The left shoulder of a reception robot is covered by a hollow ball in two halves. This is the front half. The datum is the joint's centre: x outward, y back, z up.

- The halves meet at y = 0.
- The back half has two screw seats that end at y = −13, at x 14, z 25 and x −21, z −20. The 2.9 mm thread-forming screws come from behind and reach 7.5 mm past the seats.
- Inside, a shutter of 41.5 mm radius turns with the arm.
- The arm is a 22 mm square bar that swings from hanging to 75° outward in the plane y = 0.
- Inboard, a fixed round collar of 80 mm diameter ends at x = −38.5. The ball turns against it.
- The arm's own cover begins 47 mm below the centre.
- Visitors touch it.
- 600 a year.

Between the shutter at 41.5 mm and the arm's cover at 47 mm there is room for one thin wall. I give the ball a 45 mm outside radius and 2.8 mm of wall, which leaves 0.7 mm inside and 2 mm outside. Toward the collar it runs into a neck of 41 mm radius that ends 1 mm short of it.

ABS, injection moulded, gives a clean visible surface. The half draws straight forward. The arm's slot is 24 mm wide across both halves, and its sides lean by 3°, because the mould shuts on itself there.

Two 6 mm bosses with 2.4 mm pilot holes meet the screws at y = −13. Both holes go down to the wall, 18 mm deep in the upper boss and 22.7 mm in the lower. At 20 mm the lower one would stop 2.7 mm short, and that solid root can leave a sink mark on the visible face. Over the top of the ball a tongue 1.35 mm thick reaches 2 mm past the seam into the other half and keeps the surfaces flush.

CAD program (build123d, mm):

```python
"""Shoulder ball front left."""

import functools
import math
from build123d import *

FRONT, BACK = -1, 1
LEFT, RIGHT = 1, -1  # the robot's own left is +x
SIDES = (LEFT, RIGHT)
SEAM = 0.3  # each half stops this short of the parting plane
BOND = 0.05
LIP_H = 2  # lap joint between two halves
BOSS_D, PILOT_D, PILOT_DEPTH = 6, 2.4, 23  # for 2.9 thread-forming screws; deep enough to reach the wall in both bosses
WELL_D, WELL_FLOOR, WELL_WALL = 7, 2, 1.8  # screw wells in the back shells
BOSS_DRAFT = 0.012
SHUT_DRAFT = 0.055  # 3 degrees, on openings where the halves of a mould shut on each other
CLEAR = {2.5: 2.9, 3: 3.4, 4: 4.5, 5: 5.5, 6: 6.6}  # clearance holes, ISO 273 medium
BALL_R, BALL_NECK_R, BALL_NECK_X, BALL_WALL = 45, 41, -37.5, 2.8
BALL_SLOT = 24
ROLL_RANGE = 75
BALL_SCREWS, BALL_SCREW_Y = ((14, 25), (-21, -20)), -13  # their wells reach across the seam
BIG_SERVO_H = 44
ROLL_HOLES_X = (22, 32)
ROLL_HOLE_Y = 10
ROLL_TILT = 28  # the roll servo's case leans up, out of the shutter's way
ROLL_CRADLE_T = 4


def seat_on(body, x, z, side=FRONT, turn=0):
    """The plane that touches a skin at x, z, facing outward."""
    point, normal = max(body.find_intersection_points(Axis((x, 0, z), (0, side, 0))), key=lambda hit: side * hit[0].Y)
    normal = normal if side * normal.Y > 0 else -normal
    level = Vector(0, 0, 1).cross(normal).normalized()
    return Plane(point, level.rotate(Axis((0, 0, 0), normal), turn), normal)


def prism(face, side=FRONT, start=0, length=330, rise=0):
    """A face drawn as seen from the front, pulled toward that side from start; with rise it climbs, which gives its underside draft."""
    return Solid.extrude(Plane.XZ.offset(-side * start) * face, (0, side * length, rise * length))


def slab(side, z0, z1):
    """All that lies on one side of the seam, between two heights."""
    return Solid.make_box(600, 300, z1 - z0, Plane((-300, SEAM if side == BACK else -SEAM - 300, z0)))


def peg(x, y, z, side, d, length, draft=BOSS_DRAFT):
    """A drafted round post along y that starts at x, y, z and grows toward that side."""
    place = Plane((x, y, z), z_dir=(0, side, 0))
    return Solid.make_cone(d / 2, d / 2 + draft * length, length, place) if draft else Solid.make_cylinder(d / 2, length, place)


def bosses(spots, y):
    """Screw bosses that reach back from a front shell to y."""
    return [peg(x, y, z, FRONT, BOSS_D, 70) for x, z in spots]


def pilots(spots, y, room):
    """Their pilot holes, cored down to the wall, but no deeper than PILOT_DEPTH."""
    return [peg(x, y, z, FRONT, PILOT_D, min(y - seat_on(room, x, z).origin.Y, PILOT_DEPTH), -0.01) for x, z in spots]


def well_walls(spots, y, d=WELL_D, wall=WELL_WALL):
    """Screw wells that reach forward from a back shell to y."""
    return [peg(x, y, z, BACK, d + 2 * wall, 90) for x, z in spots]


def wells(spots, y, screw=3, d=WELL_D):
    """Their bores, and the screw holes in their floors."""
    return [peg(x, y + WELL_FLOOR, z, BACK, d, 90).fuse(peg(x, y - 1, z, BACK, CLEAR[screw], WELL_FLOOR + 2, 0)) for x, z in spots]


def ball_body(inset=0):
    r, neck = BALL_R - inset, BALL_NECK_R - inset
    with BuildPart() as body:
        with BuildSketch():
            with BuildLine():
                dome = CenterArc((0, 0), r, 0, 90)
                run = TangentArc(dome @ 1, (BALL_NECK_X, neck), tangent=(-1, 0))
                end = [(BALL_NECK_X - 10, neck), (BALL_NECK_X - 10, 0)] if inset else [(BALL_NECK_X, 0)]  # the hollow runs out through the neck
                Polyline(run @ 1, *end, (r, 0))
            make_face()
        revolve(axis=Axis.X)
    return body.part


def ball_slot():
    """The way of the upper arm's bar through the ball as the arm rolls outward."""
    with BuildPart() as slot:
        with BuildSketch(Plane.XZ):
            for angle in (0, ROLL_RANGE):
                with Locations(Rot(0, 0, angle)):
                    Rectangle(BALL_SLOT * (1 + SHUT_DRAFT), 2 * BALL_R, align=(Align.CENTER, Align.MAX))
            Polygon((0, 0), (0, -2 * BALL_R), (2 * BALL_R, -2 * BALL_R), (2 * BALL_R, -BALL_R), align=None)
        extrude(amount=BALL_SLOT / 2, both=True, taper=math.degrees(SHUT_DRAFT))
    return slot.part


def leaning(x, y):
    """A point of the roll servo's case, in its cradle's frame: x inward, y up."""
    point = Vector(x, y).rotate(Axis.Z, ROLL_TILT)
    return point.X, point.Y


def big_holes():
    return [(x, side * ROLL_HOLE_Y) for x in ROLL_HOLES_X for side in SIDES]


def ball_cradle_screws():
    return [(-x, z) for x, z in (leaning(*spot) for spot in big_holes()[:2])]


def ball_seat():
    """Where the back half lies on the roll servo's cradle."""
    return BIG_SERVO_H / 2 + ROLL_CRADLE_T + BOND


def seam_lap(outer, inner, side, y=0):
    """A lap joint between two faces that are drawn as seen from the front: a tongue for a front half, or its rebate for a back half."""
    return prism(outer - inner, BACK, y - 2 * SEAM, LIP_H + (2 if side == FRONT else 4) * SEAM)


def ball_lap(side):
    """Over the top of the ball."""
    insets = (BALL_WALL / 2, BALL_WALL - 0.05) if side == FRONT else (BALL_WALL / 2 - 0.1, BALL_WALL + 1)
    faces = [Plane.XZ.to_local_coords(section(ball_body(inset), Plane.XZ, mode=Mode.PRIVATE).face()) for inset in insets]
    return seam_lap(*faces, side) & Solid.make_box(2 * BALL_R, 20, BALL_R, Plane((BALL_NECK_X + 1.5 - side / 2, -10, 6 - side / 2)))


@functools.cache
def ball(side):
    inside = ball_body(BALL_WALL)
    with BuildPart() as room:
        add(inside)
        add(bosses(BALL_SCREWS, BALL_SCREW_Y) if side == FRONT else well_walls(ball_cradle_screws(), ball_seat()), mode=Mode.SUBTRACT)
    with BuildPart() as shell:
        add(ball_body())
        add(slab(side, -2 * BALL_R, 2 * BALL_R), mode=Mode.INTERSECT)
        add([room.part, ball_slot()], mode=Mode.SUBTRACT)
        if side == FRONT:
            add(pilots(BALL_SCREWS, BALL_SCREW_Y, inside), mode=Mode.SUBTRACT)
            add(ball_lap(side))
        else:
            add([wall & ball_body(BALL_WALL / 2) for wall in well_walls(BALL_SCREWS, BALL_SCREW_Y)])
            add(wells(BALL_SCREWS, BALL_SCREW_Y) + wells(ball_cradle_screws(), ball_seat()) + [ball_lap(side)], mode=Mode.SUBTRACT)
    return shell.part


side = FRONT
hand = LEFT
part = ball(side)
side = hand

result = part if side == LEFT else mirror(part, Plane.YZ)
```
